Cables loop round the base of a robot arm, out to radius 187 mm, and need a cover over the left rear quarter, from 90° to 180° counted from the front. The base offers a round seat of radius 189.9 with M6 threads at 98° and 138°, 48 mm above its underside. The foot's top is at 36 mm and a turning disc begins at 350 mm. Behind the base a fixed duct stands outside radius 195.5. Cables cross from it within 46 mm of the rear centre line, at heights from 70 to 120 mm. Neighbouring covers continue at both ends. The cover must come off sideways for service, in a linty workshop; 600 a year.

There are only 5.6 mm between seat and duct, so the cover is a plain sheet shell: S235, 2.5 thick, rolled to an outer radius of 192.5. That leaves 3 mm to the duct.

It runs from 37 to 347 mm in height, 1 mm above the foot and 3 mm below the turning disc. Covering just a quarter lets it slide out sideways past the duct. Each end stops 0.1° short, which leaves a narrow seam to the next cover.

The rear edge is notched from 58 to 135 mm in height, back to 60 mm from the centre line. The sheet's edge so stands clear of the cables' way by 14 mm at the side, 12 mm below and 15 mm above. Two 6.6 mm holes take the screws.

Blank, opening and holes are laser-cut before rolling.

The model, in CadQuery:

```python
"""Left drum."""

import math
import cadquery as cq

M6_CLEAR = 6.6
DRUM_R, DRUM_T, DRUM_Z, DRUM_SEAM = 192.5, 2.5, (37, 347), 0.2  # outer radius, wall, bottom and top, and the seam to the next cover in degrees
STEP_H = 58
DRUM_WINDOW_W = 124
WINDOW_Z = (STEP_H, 135)


def turned(r0, r1, z0, z1, start, end):
    """A rectangle (radius, height) revolved about Z from one angle to another."""
    return (
        cq.Workplane("XZ", origin=(0, 0, 0))
        .moveTo((r0 + r1) / 2, (z0 + z1) / 2)
        .rect(r1 - r0, z1 - z0)
        .revolve(end - start, (0, 0, 0), (0, 1, 0))
        .rotate((0, 0, 0), (0, 0, 1), start)
    )


REAR_SCREWS = (98, 138)
DRUM_SCREW_Z = 48

shell = turned(DRUM_R - DRUM_T, DRUM_R, *DRUM_Z, 90 + DRUM_SEAM / 2, 180 - DRUM_SEAM / 2)

for angle in REAR_SCREWS:
    hole = (
        cq.Workplane("YZ", origin=(DRUM_R, 0, DRUM_SCREW_Z))
        .circle(M6_CLEAR / 2)
        .extrude(-4)
        .rotate((0, 0, 0), (0, 0, 1), angle)
    )
    shell = shell.cut(hole)

half = math.degrees(DRUM_WINDOW_W / 2 / DRUM_R)
shell = shell.cut(turned(DRUM_R - 5, DRUM_R + 5, *WINDOW_Z, 180 - half, 180 + half))

result = shell
```
